Inside the crawler's hull a motor-driven screw swings a crank that raises the camera. Design the frame that holds the screw; 150 a year.

Datum: the screw's axis, straight below the crank's shaft; y forward, z up. The nut is 20 mm square and 18 long, and travels 31.5 each way. The screw runs in an 8 x 10 flanged bush behind the nut. In front are two 12 x 24 x 6 bearings with 2 mm between them, ending at y 57. A motor plate closes them with two M4 at x ±18. The hull's ceiling is at z 15, with M4 threads at x ±23.5, y 49 and an M4 screw coming down at y -54. Two bevel pinions leave 11 mm between them there and reach up to about z 5; they taper forward, with 17 mm between them at y -48.5, and end at y -46.

The crank's legs pass 11 mm each side of centre and reach down to z -14. Two M8 x 1 sensors at y ±36.5 look up at the nut. Two 4 mm leads at x ±21, y -33 need tying. Loads: 810 N along the screw, up to 430 N vertically at the nut.

The bush and the bearing seat must stay in line, so I mill the frame from one block of 6061: a rear wall, a floor bar and a front block, 33 mm high.

The bar is 16 mm wide, which leaves the crank's legs 3 mm each side. It is 7.9 thick and runs 0.1 mm under the nut, so the nut can't turn, and it holds the two sensors. The nut's room is 84 mm long. With the bush's 1 mm flange that leaves about 1 mm beyond the stroke at each end, so the frame is the last stop.

The front block is 15.5 thick and takes the 810 N. Its 23.98 mm seat grips both bearings, and the rear one rests on a 1.5 mm shoulder. Two M4 hold it to the ceiling. At the rear a 10 mm wide lug passes over the gap between the pinions to the third screw and shares the vertical force. The rear wall, 16 mm wide like the bar, clears the pinions' teeth by about 0.5 mm each side. Small arms carry holes for the cable ties. Inside corners in plan are 5.2 mm, for a 10 mm cutter, except the two beside the lug: those are sharp, and are milled from the rear.

The part in CadQuery (millimetres):

```python
"""Lift frame. Y is forward, Z up; the origin lies 30 behind the crank's shaft and 8 below the screw's axis."""

import math
import cadquery as cq

FRONT_CEILING = 23
SHAFT_Y = 30
SHAFT_Z = 53
CRANK_R = 45
NUT_W = 20
SCREW_Z = SHAFT_Z - CRANK_R
FRAME_REAR = -12.5
FRAME_FRONT = 71.5
FRAME_END = 87
FRAME_SCREWS = [(-23.5, 79), (23.5, 79)]
FRAME_LUG_Y = -24
LIFT_PLATE_X = 18
THRUST_Y = (FRAME_FRONT + 1.5, FRAME_END - 6)
RISER_X, RISER_Y = 21, -3  # where the two 4 mm leads are tied, clear of the crank
SWITCHES_Y = (SHAFT_Y - 36.5, SHAFT_Y + 36.5)  # the nut trips them 2 mm before each end of its stroke
COARSE = {1.6: 0.35, 2: 0.4, 2.5: 0.45, 3: 0.5, 4: 0.7, 5: 0.8, 6: 1, 8: 1.25}
N7 = 0.02
POINT = math.tan(math.radians(20))


def tapped(m, depth, pitch=None):
    """A blind thread, with the tap drill running on below it."""
    pitch = pitch or COARSE[m]
    core, end = (m - pitch) / 2, depth + 2 * pitch
    return (
        cq.Workplane("XY")
        .polyline([(0, 0), (m / 2, 0), (m / 2, -depth), (core, -depth), (core, -end), (0, -end - core * POINT)])
        .close()
        .revolve(360, (0, 0, 0), (0, 1, 0))
    )


floor, foot = SCREW_Z - NUT_W / 2 - 0.1, SCREW_Z - 18
arm = [(8, RISER_Y - 4), (RISER_X - 2, RISER_Y - 4), (RISER_X - 2, RISER_Y + 4), (8, RISER_Y + 4)]
half = [(8, FRAME_REAR - 6), *arm, (8, FRAME_FRONT), (31, FRAME_FRONT), (31, FRAME_END)]

frame = (
    cq.Workplane("XY", origin=(0, 0, foot))
    .polyline(half + [(-x, y) for x, y in half[::-1]])
    .close()
    .extrude(FRONT_CEILING - foot)
    .edges("|Z")
    .filter(lambda e: abs(e.Center().x) < 9 and e.Center().y > FRAME_REAR)
    .fillet(5.2)
)
frame = frame.cut(
    cq.Workplane("XY", origin=(0, FRAME_REAR, floor))
    .box(80, FRAME_FRONT - FRAME_REAR, 40 - floor, centered=(True, False, False))
)

# shares the crank's vertical force; it goes up between the bevel pinions and lies above them
lug = (
    cq.Workplane("XY", origin=(0, FRAME_LUG_Y - 6, FRONT_CEILING - 8))
    .box(10, FRAME_REAR - FRAME_LUG_Y + 6, 8, centered=(True, False, False))
)
frame = frame.union(lug)
frame = frame.cut(cq.Workplane("XY", origin=(0, FRAME_LUG_Y, FRONT_CEILING)).circle(4 / 2).extrude(-8))  # M4

frame = frame.cut(cq.Workplane("XZ", origin=(0, FRAME_REAR, SCREW_Z)).circle(10 / 2).extrude(6))

# seat of two 6901
front = cq.Workplane("XZ", origin=(0, FRAME_END, SCREW_Z))
frame = (
    frame.cut(front.circle((24 - N7) / 2).extrude(FRAME_END - THRUST_Y[0]))
    .faces(">Y")
    .edges("%CIRCLE")
    .chamfer(0.5)
)
frame = frame.cut(front.circle(19 / 2).extrude(FRAME_END - FRAME_FRONT))

for x in (-LIFT_PLATE_X, LIFT_PLATE_X):
    frame = frame.cut(tapped(4, 9).translate((x, FRAME_END, SCREW_Z)))

bottom = cq.Workplane("XY", origin=(0, 0, foot))
frame = frame.cut(bottom.pushPoints(FRAME_SCREWS).circle(4.5 / 2).extrude(40))
frame = frame.cut(bottom.pushPoints([(0, y) for y in SWITCHES_Y]).circle(8 / 2).extrude(8))  # M8 x 1
frame = frame.cut(
    bottom.pushPoints([(x, RISER_Y) for x in (5 - RISER_X, RISER_X - 5)]).circle(3 / 2).extrude(8)
)  # for the leads' cable ties

result = frame
```
